In a laboratory robot a servo swings the battery round a vertical axis to shift its weight, and this part links the two. Measure from the axis and from the top face of the servo's horn. The horn is 20 mm across and 4 thick, with four M3 threads on a 14 mm circle and a central screw whose head, 5.5 wide, stands 3 above the face. The battery case presents a flat upright face at x 29, with M3 threads at y ±8, z 12 and a conical seat, 8.3 wide and 1.65 deep, between them. A plug leaves that face above z 20 and must stay free. The battery's weight is carried elsewhere; the servo's stall torque of 1.9 N m is not. Ten pieces a year, used indoors.

Torque enters at the horn and leaves through an upright face, so the part is an L: a flat arm 26 mm wide and a flange 4 mm thick. The weak place of a printed L is its inner corner. Printed in PLA on its side, it has layers that run round the corner instead of across it.

At stall each of the four horn screws takes 1.9 / 0.007 / 4 = 68 N, which a 6 mm thickness under their heads bears easily. A recess 1.5 mm deep fits over the horn and centres the arm, so the screws need not. A 6.2 mm hole clears the head of the horn's own screw.

The flange is 17 mm high and ends below the plug. It has two 3.4 mm holes and a conical peg between them that locates the battery case while the screws go in.

The model, in FreeCAD:

```python
"""Swing arm. Leads the battery case from the servo's horn, by a flange against the case's upright face. Origin on the horn's face."""

import math
import FreeCAD as App
import Part
from FreeCAD import Vector

PILOT_GAP = 0.15  # a side, on pilots in prints
CLEAR = {2: 2.4, 2.5: 2.9, 3: 3.4, 4: 4.5, 5: 5.5}  # ISO 273 medium
PEG_D, PEG_H = 8, 1.5  # conical locating pegs
DECK_Z = 157
MOUNT_SEAT_D = 6.2
RC_ABOVE = 10.5
RC_BOSS_H = 2
HORN_D = 20
HORN_H = 6
HORN_PCD = 14
HORN_Z = DECK_Z + RC_ABOVE + RC_BOSS_H + 0.5
SWING_ARM_Z = HORN_Z + HORN_H
SWING_ARM_T, SWING_ARM_HUB_D = 6, 26
SWING_FLANGE_T, SWING_FLANGE_H = 4, 17
CASE_X0 = 29
CASE_Z = 172
CASE_SCREW_SPAN, CASE_SCREW_Z = 16, 16


def polar(r, angle):
    return r * math.cos(math.radians(angle)), r * math.sin(math.radians(angle))


def slab(x0, x1, y0, y1, z0, z1):
    """A block between two corners."""
    return Part.makeBox(x1 - x0, y1 - y0, z1 - z0, Vector(x0, y0, z0))


def boss(d, z0, z1, x=0, y=0):
    """A round boss or bore along z."""
    return Part.makeCylinder(d / 2, z1 - z0, Vector(x, y, z0))


def peg(origin, way):
    """A conical locating peg that stands on origin and points along way."""
    return Part.makeCone(PEG_D / 2, PEG_D / 2 - PEG_H, PEG_H, origin, way)


HORN_HOLES = [polar(HORN_PCD / 2, a) for a in (0, 90, 180, 270)]
OUT = Vector(1, 0, 0)
IN = Vector(-1, 0, 0)
screw_z = CASE_Z - SWING_ARM_Z + CASE_SCREW_Z
CASE_SCREWS = [Vector(CASE_X0, s * CASE_SCREW_SPAN / 2, screw_z) for s in (1, -1)]

side = SWING_ARM_HUB_D / 2
arm = boss(SWING_ARM_HUB_D, -PEG_H, SWING_ARM_T).multiFuse([
    slab(0, CASE_X0, -side, side, -PEG_H, SWING_ARM_T),
    slab(CASE_X0 - SWING_FLANGE_T, CASE_X0, -side, side, 0, SWING_FLANGE_H),
]).removeSplitter()
# A recess centres it on the horn
arm = arm.cut(boss(HORN_D + 2 * PILOT_GAP, -PEG_H, 0))
arm = arm.cut(boss(MOUNT_SEAT_D, -PEG_H, SWING_ARM_T))
for x, y in HORN_HOLES:
    arm = arm.cut(boss(CLEAR[3], -PEG_H, SWING_ARM_T, x, y))
for point in CASE_SCREWS:
    arm = arm.cut(Part.makeCylinder(CLEAR[3] / 2, SWING_FLANGE_T, point, IN))
arm = arm.fuse(peg(Vector(CASE_X0, 0, screw_z), OUT))

result = arm.removeSplitter()
Part.show(result)
```
